Refrigerant boils inside this part and takes 400 W out of water, glycol or ethanol mixtures in a chiller's stainless tank, at up to 20 bar. The tank is about 142 x 276 mm inside at the floor and 110 mm deep in liquid when full; from the middle of its floor, both ends leave through 9.62 mm holes 30 mm to either side and 48 mm to the front, and end 114 mm below the floor, where copper pipes of 8 mm are brazed in with a lap of 7 mm. A pump casing of 110 x 76 mm, centred 64 mm behind the middle, comes down from above to 7 mm over the floor, and two upright stays with outer faces 114.5 mm apart hold the part at the tank's middle. Yearly output is 2,500 chillers with one each.

The tube has to offer much surface and still leave the middle of the tank to the pump. I wind it as an oblong helix of three turns along the walls. About 2.4 m lies in the liquid, which gives π x 0.0095 x 2.4 = 0.072 m², or 400 / 0.072 = 5.6 kW/m².

The helix is 133.5 mm wide outside, so about 4 mm is left to the tank's walls, and 114.5 mm inside, which passes the pump casing with 2 mm on either side. A pitch of 12 mm leaves 2.5 mm between turns for the liquid. The coil stays within 52 mm of the floor, so it is still covered when the tank is half full.

Stainless 304 bears the liquids and welds to tank and stays. The tube is 9.52 x 0.9 mm, bent by CNC at a radius of 20 mm in one piece, so no refrigerant joint lies in the liquid. Its ends are reamed to 8.1 mm as sockets for the copper pipes. There the wall is 0.71 mm, and 20 bar gives 2 MPa x 9.52 / (2 x 0.71) = 13 MPa.

CAD program (OpenSCAD, mm):

```openscad
// Evaporator, placed as in the chiller: the middle of the tank's floor lies at [0, 232, 294], the front towards -y, z up.

$fn = 96;

LINE = [8, 0.8];  // tubes: diameter, wall
COIL = [9.52, 0.9];
BRAZE_GAP = 0.1;
COIL_R = 20;  // bend radius
LAP = 7;  // how far the lines lap
TANK_Y = 232;
TAIL_X = 30;  // ends of the evaporator: x, y and z, far enough below the tank to be brazed
TAIL_Y = 184;
TAIL_Z = 180;
COIL_X = 62;
COIL_Y = 124;
COIL_Z = 302;
COIL_PITCH = 12;
TURNS = 3;

function unit(v) = v / norm(v);

// v turned by angle a about a unit axis
function turned(v, axis, a) =
    v * cos(a) + cross(axis, v) * sin(a) + axis * (axis * v) * (1 - cos(a));

// Circle about a station of the path: [centre, direction, side]
function ring(station, r) =
    let (side = station[2], up = cross(station[1], side))
    [for (k = [0 : $fn - 1]) station[0] + r * (side * cos(360 * k / $fn) + up * sin(360 * k / $fn))];

function shifted(station, by) = [station[0] + by * station[1], station[1], station[2]];

// Straight runs from corner to corner, joined by bends; side is square to the first run.
function rounded(points, radius, side) =
    let (
        last = len(points) - 1,
        runs = [for (i = [0 : last - 1]) unit(points[i + 1] - points[i])],
        axes = [for (i = [0 : last - 2]) unit(cross(runs[i], runs[i + 1]))],
        angles = [for (i = [0 : last - 2]) acos(runs[i] * runs[i + 1])],
        sides = [for (i = 0, s = side; i < last;
                      s = i < last - 1 ? turned(s, axes[i], angles[i]) : s, i = i + 1) s]
    )
    [
        [points[0], runs[0], sides[0]],
        for (i = [0 : last - 2])
            let (
                reach = radius * tan(angles[i] / 2),
                inward = cross(axes[i], runs[i]),
                centre = points[i + 1] - reach * runs[i] + radius * inward,
                steps = ceil($fn * angles[i] / 360)
            )
            for (k = [0 : steps])
                let (a = angles[i] * k / steps)
                [centre - radius * turned(inward, axes[i], a),
                 turned(runs[i], axes[i], a),
                 turned(sides[i], axes[i], a)],
        [points[last], runs[last - 1], sides[last - 1]]
    ];

// Tube along the corners of a route, with a reamed socket in each end.
module bent_tube(route, size, radius, socket_d, socket_depth) {
    path = rounded(route, radius, [1, 0, 0]);
    last = len(path) - 1;
    bore = size[0] / 2 - size[1];
    head = shifted(path[0], socket_depth);
    foot = shifted(path[last], -socket_depth);

    // along the outside, then back through the bore
    rings = [
        for (station = path) ring(station, size[0] / 2),
        ring(path[last], socket_d / 2),
        ring(foot, socket_d / 2),
        ring(foot, bore),
        for (i = [last - 1 : -1 : 1]) ring(path[i], bore),
        ring(head, bore),
        ring(head, socket_d / 2),
        ring(path[0], socket_d / 2)
    ];
    count = len(rings);

    polyhedron(
        points = [for (r = rings) each r],
        faces = [
            for (i = [0 : count - 1], k = [0 : $fn - 1])
                let (
                    here = i * $fn,
                    there = ((i + 1) % count) * $fn,
                    next = (k + 1) % $fn
                )
                each [[here + k, there + k, there + next],
                      [here + k, there + next, here + next]]
        ],
        convexity = 10
    );
}

function coil_route() =
    let (
        corners = [
            [TAIL_X, -COIL_Y],
            for (turn = [1 : TURNS])
                each [[-COIL_X, -COIL_Y], [-COIL_X, COIL_Y], [COIL_X, COIL_Y], [COIL_X, -COIL_Y]],
            [-TAIL_X, -COIL_Y]
        ],
        laps = [for (k = [0 : len(corners) - 1])
            [corners[k][0], TANK_Y + corners[k][1], COIL_Z + k * COIL_PITCH / 4]]
    )
    [
        [TAIL_X, TAIL_Y, TAIL_Z],
        [TAIL_X, TAIL_Y, COIL_Z + 18],
        each laps,
        [-TAIL_X, TAIL_Y, laps[len(laps) - 1][2]],
        [-TAIL_X, TAIL_Y, TAIL_Z]
    ];

bent_tube(coil_route(), COIL, COIL_R, LINE[0] + BRAZE_GAP, LAP + 0.5);
```
